Wire in a motor's stator slots must be kept off the iron. Each motor has 36 slots, so 54,000 pieces a year are needed.

- The slot is 140 mm long. Measured from the motor's axis, it starts at a radius of 56.3 mm, where it is 5.4 mm wide, and widens outward at 5° a side. It ends in a round bottom of 4 mm radius centred at 71 mm.
- Its 3 mm mouth faces the axis. Wire enters there after this part is in place.
- A separate cap then closes the mouth, and its legs slide 4.5 mm down inside this part.
- The supply is 400 V. At both slot ends the surface path from wire to iron must be at least 4 mm.
- It lives in varnish and mineral oil at up to 130 °C.
- It may take no more than a tenth of the slot's 120 mm².

Space decides the thickness. The slot's two sides and bottom measure about 42 mm, so film of 0.25 mm takes some 10 mm², under a tenth of the slot. Polyester film insulates well at that thickness and stands 130 °C in oil.

The section is a U that follows the slot's sides and round bottom and stays open toward the mouth, so the wire can be drawn in and the cap's legs can lap inside it. It is 150 mm long, which leaves 5 mm standing out at each end of the iron for the surface path.

For 54,000 a year, flat blanks are cut on a steel-rule die and formed hot over a mandrel of the slot's shape. The liner then keeps its shape and slides in from the end.

CAD program (build123d, mm):

```python
"""Slot liner."""

import math
from build123d import *

stack_length = 140
slot_count = 36
tooth_width = 4.4
slot_start = 56.3
slot_centre = 71
liner_thickness, liner_overhang = 0.25, 5
slot_end_z = stack_length / 2 + liner_overhang


def tan(degrees):
    return math.tan(math.radians(degrees))


def polar(radius, degrees, z=0):
    return Vector(radius * math.cos(math.radians(degrees)), radius * math.sin(math.radians(degrees)), z)


def slot_half_width(inset, x):
    lean = 180 / slot_count
    return x * tan(lean) - (tooth_width / 2 + inset) / math.cos(math.radians(lean))


def slot_shape(inset, start, z=0):
    """A stator slot along +x from start outward, less inset all round; the teeth between are parallel."""
    lean, half = 180 / slot_count, slot_half_width(inset, start)
    radius = slot_centre * math.sin(math.radians(lean)) - tooth_width / 2 - inset
    centre = Vector(slot_centre, 0, z)
    corners = [centre + polar(radius, 90 + lean), Vector(start, half, z), Vector(start, -half, z), centre + polar(radius, -90 - lean)]
    sides = [Edge.make_line(a, b) for a, b in zip(corners, corners[1:])]
    return Face(Wire([*sides, Edge.make_three_point_arc(corners[-1], centre + (radius, 0, 0), corners[0])]))


with BuildPart() as liner:
    with BuildSketch():
        add(slot_shape(0, slot_start + 0.1))
        add(slot_shape(liner_thickness, slot_start - 1), mode=Mode.SUBTRACT)
    extrude(amount=slot_end_z, both=True)

result = liner.part
```
